In a wet gearbox a 5 mm layshaft turns at about 100 rpm and starts a slow timing train. We need the piece at its rear end that drives the train and also seats the shaft in its bearing.

Distances run along the shaft from the gearbox's input axis. The shaft has a flat 1.5 mm from its centre, from 34.9 to its end at 45. The driven wheel has 51 teeth of module 0.8 with a profile shift of −0.35. Its face lies at 35 to 39 and its axis 24.8 mm away. The ball bearing, bore 12, outside 21, sits at 40.4 to 45.4. The case's wall is at 39.3.

A loose gear in front, ending at 34.75, pushes backward with up to 15 N when the track stalls. No grease, some sand; 200,000 a year.

Pinion, thrust collar and bearing seat become one acetal moulding, which saves a sleeve and a retaining ring on a short shaft end.

The centre distance of 24.8 mm leaves 62 − 51 = 11 teeth. So few would be undercut at 20°, and a profile shift of +0.35 avoids that and matches the wheel. The root circle is then 7.4 mm across. Over the 5.1 mm bore this leaves a wall of about 1.1 mm, enough for a train that only turns a cam.

The teeth start at 34.9 and take the loose gear's thrust on their end face. A 14 mm flange passes it to the bearing's inner ring only. Behind it a neck presses into the bearing on a land of 2.8 mm.

The bore has the shaft's flat, so no key is needed. The tool parts between teeth and flange, and both sides draw straight off.

The model, in build123d:

```python
"""First pinion."""

from math import acos, atan2, copysign, cos, degrees, pi, radians, sin, tan
from build123d import *

DRAFT, RIB_DRAFT = 1, 0.6
LAND, PRESS = 2.8, 0.08  # a moulded seat grips on a short land without draft, with this interference
PLAY = 0.1
BEARING = (12, 21, 5)
LAY_D = 5
LAY_FLAT = 1.5
SHIFT = 4
PULLEY_Y = 2 * SHIFT
MODULE = 0.8
PINION_TEETH = 11
PINION_SHIFT = 0.35
STACK_Y, STACK_STEP = 26, 4.5
SHOULDER_D = 14
LAY_BEARINGS_Y = (-18.4, 40.4)
CASE_REAR = 39.3
TOP = Plane.XY
FRONT = Plane.XZ


def outline(points, plane=TOP, at=0.0, grow=0.0):
    """A sketch through points (u, v) or (u, v, corner radius), grown outward by grow."""
    corners = [Vector(p[0], p[1], at) for p in points]
    hand = copysign(1, sum(a.X * b.Y - a.Y * b.X for a, b in zip(corners, corners[1:] + corners[:1])))
    marks = []
    for k, corner in enumerate(corners):
        into, out = (corner - corners[k - 1]).normalized(), (corners[(k + 1) % len(corners)] - corner).normalized()
        turn = atan2(into.cross(out).Z, into.dot(out))
        outward = Vector((into + out).Y, -(into + out).X).normalized() * hand
        corner += outward * (grow / cos(turn / 2))
        if len(points[k]) < 3 or abs(turn) < 1e-4:
            marks.append([corner])
            continue
        convex = copysign(1, turn * hand)
        radius = max(points[k][2] + grow * convex, 0.3)
        run = radius * tan(abs(turn) / 2)
        marks.append([corner - into * run, corner - outward * (convex * radius * (1 / cos(turn / 2) - 1)), corner + out * run])
    edges = []
    for mark, following in zip(marks, marks[1:] + marks[:1]):
        edges += [Edge.make_three_point_arc(*mark)] if len(mark) > 1 else []
        edges.append(Edge.make_line(mark[-1], following[0]))
    return plane * Face(Wire(edges))


def box(u0, u1, v0, v1, radius=0):
    return [(u, v, radius) if radius else (u, v) for u, v in ((u0, v0), (u1, v0), (u1, v1), (u0, v1))]


def polar(radius, angle, centre=(0, 0)):
    return (centre[0] + radius * cos(radians(angle)), centre[1] + radius * sin(radians(angle)))


def turned(points, centre=(0, 0), plane=TOP, grow=0.0):
    """An outline of (radius, height) revolved about the normal of plane."""
    with BuildPart() as feature:
        revolve(outline(points, FRONT, 0, grow), Axis.Z)
    return plane * Pos(*centre) * feature.solid()


def spigot(diameter, shoulder, tip):
    """The outline, as (radius, height), of a neck that is pressed into a bearing."""
    radius, way = (diameter + PRESS) / 2, copysign(1, tip - shoulder)
    narrow = radius - (abs(tip - shoulder) - LAND) * tan(radians(DRAFT))
    return [(radius, shoulder), (radius, shoulder + way * LAND), (narrow, tip - way * 0.5), (narrow - 0.4, tip)]


def socket(points, land, start, end, grow=0.0):
    """A hole for a shaft of this outline: it has its size from land to LAND further on, and opens by draft to both ends."""
    flare = lambda z: grow + max(land - z, z - land - LAND, 0) * tan(radians(RIB_DRAFT))
    with BuildPart() as feature:
        loft([outline(points, TOP, z, flare(z)) for z in sorted({round(z, 3) for z in (start, land, land + LAND, end)})], ruled=True)
    return feature.solid()


def cut(*tools):
    add(list(tools), mode=Mode.SUBTRACT)


def keep(tool):
    add(tool, mode=Mode.INTERSECT)


def common(first, *others):
    with BuildPart() as shared:
        add(first)
        for other in others:
            keep(other)
    return shared.part


def involute(radius, module, teeth, shift, backlash):
    """Half the angle that a tooth of 20 degrees takes up at this radius."""
    pressure, pitch = radians(20), module * teeth / 2
    here = acos(min(pitch * cos(pressure) / radius, 1))
    return (module * (pi / 2 + 2 * shift * tan(pressure)) - backlash) / (2 * pitch) + tan(pressure) - pressure - tan(here) + here


def toothed(flank, teeth):
    """The outline of a gear from three points of one flank, root to tip, as (radius, angle); a tooth stands on +x."""
    edges = []
    for k in range(teeth):
        up, down, after = ([Vector(*polar(r, 360 * n / teeth + side * degrees(a))) for r, a in flank] for n, side in ((k, -1), (k, 1), (k + 1, -1)))
        edges += [Edge.make_three_point_arc(*up), Edge.make_line(up[-1], down[-1]), Edge.make_three_point_arc(*down[::-1]),
            Edge.make_line(down[0], after[0])]
    return Wire(edges)


def spur(teeth, shift):
    """A tooth stands on +y."""
    pitch = MODULE * teeth / 2
    radii = [pitch + MODULE * (shift + height) for height in (-1.25, 0, 0.9)]
    return Rot(0, 0, 90) * Face(toothed([(r, involute(r, MODULE, teeth, shift, 0.12 * MODULE)) for r in radii], teeth))


def flat_bore(land, start, end):
    """The hole for the layshaft where it has its flat."""
    radius, lean = (LAY_D + PLAY) / 2, tan(radians(RIB_DRAFT))
    bore = turned([(0, start), (radius + (land - start) * lean, start), (radius, land), (radius, land + LAND),
        (radius + (end - land - LAND) * lean, end), (0, end)])
    return common(bore, socket(box(-LAY_D, LAY_FLAT + PLAY / 2, -LAY_D, LAY_D), land, start, end))


def layshaft_marks():
    """Its front end, the two shoulders, and its rear end."""
    return PULLEY_Y + 0.4 - STACK_Y, STACK_Y - 0.4, STACK_Y + 2 * STACK_STEP - 0.1, LAY_BEARINGS_Y[1] + BEARING[2] - 0.4


*_, start, end = layshaft_marks()
flange, shoulder = CASE_REAR + 0.1, LAY_BEARINGS_Y[1]
with BuildPart() as pinion:
    extrude(Pos(0, 0, start) * spur(PINION_TEETH, PINION_SHIFT), amount=flange - start, dir=(0, 0, 1))
    add(turned([(0, flange), (SHOULDER_D / 2, flange), (SHOULDER_D / 2, shoulder), *spigot(BEARING[0], shoulder, end), (0, end)]))
    cut(flat_bore(flange - LAND, start - 1, end + 1))

result = pinion.part
```
